This frame carries the pick tray of a parts feeder and is shaken with it: 3.5 mm vertically at 18 Hz, 1 mm sideways, 1.5 kg of parts. Keep it light. Datum: its centre.
- Leaf springs bolt to upright faces at Y ±122: M3 pairs at X ±139, 16 mm apart, in stacks 30 mm wide and 5 mm deep.
- A motor bracket hangs below on M4 screws at X ±17, Y 112.
- Pins with 14 mm rubber sleeves at X ±212, Y 0 must stop it after 1.5 mm each way.
- Above lies a 364 x 246 mm light panel. Tray screws: M4 at X ±175 and ±236, Y ±100; M3 at X −115, 0 and 115, Y ±128.
- Fixed 25 mm washers at X ±100, Y ±88 reach its underside.
- Leads pass at X 208, Y −50.
- The housing opening is 492 x 266 mm; fingers must find no depth along its long sides. Folded edges 2 mm thick stand inside these sides over the last 10 mm at each end.

200 a year.

A flat ring of 10 mm 6061 plate, laser cut, is light and gives the screws enough thread.

The outline is 486 mm long. Up to X ±234, 2 mm short of the housing's folded edges, its long sides reach Y ±131, which leaves 2 mm to the housing and 0.5 mm when shifted to the stop, so a finger finds no depth there. The last 9 mm at each end lie at Y ±129, which leaves 2 mm to the folded edges and 0.5 mm at the stop. With the four corners at Y ±122, in line with the spring faces, 11 mm would stay open to the housing wall, enough for a fingertip. Notches 34 mm wide bring the edge back to Y ±122 for the springs.

The 336 x 208 mm window clears the fixed washers by 3.5 mm at rest and still holds the light panel by its rim. Four 42 x 94 mm openings save weight, and one of them passes the leads.

The stops are 17 mm square holes: a 14 mm sleeve plus 1.5 mm on each side. Flat sides give the same travel in X and Y.

The six M3 threads sit 3 mm from the outer edge, so only 1.5 mm of metal stands outside them; they must be tightened gently. The bracket's M4 holes are countersunk flush under the tray. The frame is black anodised.

The part in CadQuery (millimetres):

```python
"""Tray frame."""

import cadquery as cq


def both(size):
    return (-size, size)


def grid(across, along):
    return [(a, b) for a in across for b in along]


CLEARANCE = {3: 3.4, 4: 4.5, 5: 5.5, 6: 6.6, 8: 9}
SHIFT = 1.5
MOTOR_L = 56
RING = (486, 244, 10)
RING_WINDOW = (336, 208)
RING_GUARD = (468, 262)  # up to X ±234 the frame's long sides run 2 inside the housing and leave a finger no depth under the floor
RING_END_W = 258  # the corners beyond run 2 inside the housing's folded edges
LEAF_W = 30
LEAF_PITCH = 8
Y_LEAVES = both(139)
Y_MOTOR = 50
MOTOR_BRACKET_T = 12
MOTOR_BRACKET_SCREWS = both(17)
Y_COIL_SCREWS = grid(MOTOR_BRACKET_SCREWS, [Y_MOTOR + MOTOR_L + MOTOR_BRACKET_T / 2])
SHIFT_PINS = grid(both(212), [0])
SHIFT_BUFFER = (14, 8)
FLOOR_SCREWS = grid((-115, 0, 115), both(128))  # these six free the floor for a change
END_WALL_SCREWS, END_PAD_SCREWS = grid([-175], both(100)), grid([-236], both(100))
GATE_BOX_SCREWS = grid((175, 236), both(100))

length, width, t = RING
stop = SHIFT_BUFFER[0] + 2 * SHIFT


def rounded(length, width, radius, places=((0, 0),)):
    return (
        cq.Workplane("XY")
        .pushPoints(places)
        .rect(length, width)
        .extrude(t)
        .edges("|Z")
        .fillet(radius)
    )


notches = (
    cq.Workplane("XY")
    .pushPoints(grid(Y_LEAVES, both((RING_GUARD[1] + width) / 4)))
    .rect(LEAF_W + 4, (RING_GUARD[1] - width) / 2)
    .extrude(t)
)

frame = (
    rounded(*RING_GUARD, 4)
    .union(rounded(length, RING_END_W, 4))
    .cut(notches)
    .cut(rounded(*RING_WINDOW, 3))
    .cut(rounded(42, 94, 8, grid(both(208), both(65))))
    .cut(rounded(stop, stop, 3, SHIFT_PINS))
)

top = cq.Workplane("XY", origin=(0, 0, t))
frame = (
    frame.copyWorkplane(top)
    .pushPoints(END_WALL_SCREWS + END_PAD_SCREWS + GATE_BOX_SCREWS)
    .hole(4)
)
frame = frame.copyWorkplane(top).pushPoints(FLOOR_SCREWS).hole(3)
# Clearance holes with the countersink of ISO 10642.
frame = (
    frame.copyWorkplane(top)
    .pushPoints(Y_COIL_SCREWS)
    .cskHole(CLEARANCE[4], 2 * 1.12 * 4, 90)
)

for side in both(1):
    edge = cq.Plane(origin=(0, side * width / 2, t / 2), xDir=(1, 0, 0), normal=(0, side, 0))
    frame = (
        frame.copyWorkplane(cq.Workplane(edge))
        .pushPoints([(c + d, 0) for c in Y_LEAVES for d in both(LEAF_PITCH)])
        .hole(3, 9)
    )

result = frame
```
